A vacuum interrupter's alumina tube, 104 mm outside and 90 inside, is closed at both ends by caps that must stay gas-tight for 25,000 operations. On the tube's axis, the upper cap meets a fixed stem of 41.95 mm, which carries 1600 A at 50 Hz, and the lower one lets a guide bush of 41.8 mm through; each carries inside a shield cup 78 mm wide with a 60 mm hole, the lower one also a bellows of 56 by 43 mm, and the housing leaves a radius of 58 mm. Six go into each breaker, or 12,000 a year; the air presses each onto the tube with up to 0.1 x π/4 x 97² = 740 N, and the gas-tight joints are made in one furnace at 800 °C.

Cooling is harder on this joint than the vacuum. From 800 °C the steel shrinks by 0.0000105 x 780 x 97 = 0.8 mm more than the ceramic, which would crack if the cap held firm.

So the rim is turned down to a lip 0.6 mm thick and 5 mm long, which yields. The full 1.5 mm would be (1.5/0.6)³ = 16 times as stiff in bending. Under the air's pressure the lip bears only 740/(π x 96.1 x 0.6) = 4 MPa.

The cap is drawn from 1.5 mm stainless steel 304L, pierced to 42 mm and trimmed; 12,000 a year pay for the tools. The steel is hardly magnetic, so the stem's alternating current heats it little. Nickel plating lets the braze wet it.

With the cap 98.5 mm wide, its lip, 96.7 mm outside, stands near the middle of the ceramic's wall. The inner corner of 4.5 mm leaves a flat floor 86.5 mm wide, enough for the shield cup.

The part in CadQuery (millimetres):

```python
"""End cap. Its rim is turned to a thin lip, which yields as the braze cools and so spares the ceramic."""

import cadquery as cq

CERAMIC_D = 104
CERAMIC_BORE = 90
CAP_H, CAP_T, CAP_HOLE, CAP_LIP = 12, 1.5, 42, (0.6, 5)  # the lip's thickness and length
END_CAP = ((CERAMIC_D + CERAMIC_BORE) / 2 + CAP_T, CAP_H, CAP_HOLE, CAP_T, 4.5)

outside, high, hole, t, radius = END_CAP
r, (thick, long) = outside / 2, CAP_LIP
lip, root = r - t + thick, high - long
bend = radius + t  # outer radius of the bend

cap = (
    cq.Workplane("XZ")
    .moveTo(hole / 2, 0)
    .lineTo(r - bend, 0)
    .tangentArcPoint((r, bend), relative=False)
    .lineTo(r, root - r + lip)
    .lineTo(lip, root)
    .lineTo(lip, high)
    .lineTo(r - t, high)
    .lineTo(r - t, bend)
    .tangentArcPoint((r - bend, t), relative=False)
    .lineTo(hole / 2, t)
    .close()
    .revolve(360, (0, 0, 0), (0, 1, 0))
)

result = cap
```
